Needed: a cover for the top of a round boss inside a vacuum chamber. It hides a recess with screw heads and keeps dirt out of it.

- Boss: 260 mm diameter, flat top, passing a close port in the chamber floor
- Recess: 150 mm diameter; the screw heads in it end 1 mm below the boss's top
- Six blind M5 threads in the boss on a 247 mm circle, the first at 21°, for vented screws
- A 116 mm cylinder on the same axis rises through the cover's middle by up to 30 mm and must not touch
- A disc of 164 mm turns above, 13 mm over the boss's top at its lowest
- No load but its own weight
- Vacuum: no coating that holds gas, no trapped air
- 150 a year

A flat ring does everything asked, so it is laser cut from 5052 sheet with no further forming. The aluminium stays bare, because an anodised skin would hold gas.

The outside is 259 mm, half a millimetre inside the boss's edge all round, so the cover cannot catch in the port. The bore is 122 mm and leaves 3 mm around the rising cylinder. It also leaves the recess open to the chamber, and the vented screws let the air out of the blind threads, so no air is trapped under the cover.

The sheet is 3.04 mm thick. It overhangs the recess by 14 mm without support, and still lies about 10 mm below the turning disc. Six 5.5 mm holes on the 247 mm circle take the M5 screws with a little play for the boss's own tolerances.

The model, in build123d:

```python
"""Boss cover."""

import math
from build123d import *

CLEAR = {3: 3.4, 4: 4.5, 5: 5.5, 6: 6.6, 8: 8.5}


def ring(circle, count, start=0):
    """Points evenly spaced on a bolt circle."""
    return [polar(circle / 2, start + k * 360 / count) for k in range(count)]


def polar(radius, angle):
    return radius * math.cos(math.radians(angle)), radius * math.sin(math.radians(angle))


BOSS_SCREWS = ring(247, 6, 21)
BOSS_COVER_D, BOSS_COVER_T = 259, 3.04
BOSS_COVER_BORE = 122


def boss_cover_plan():
    with BuildSketch() as plan:
        Circle(BOSS_COVER_D / 2)
        Circle(BOSS_COVER_BORE / 2, mode=Mode.SUBTRACT)
        with Locations(*BOSS_SCREWS):
            Circle(CLEAR[5] / 2, mode=Mode.SUBTRACT)
    return plan.sketch


with BuildPart() as cover:
    extrude(boss_cover_plan(), BOSS_COVER_T)

result = cover.part
```
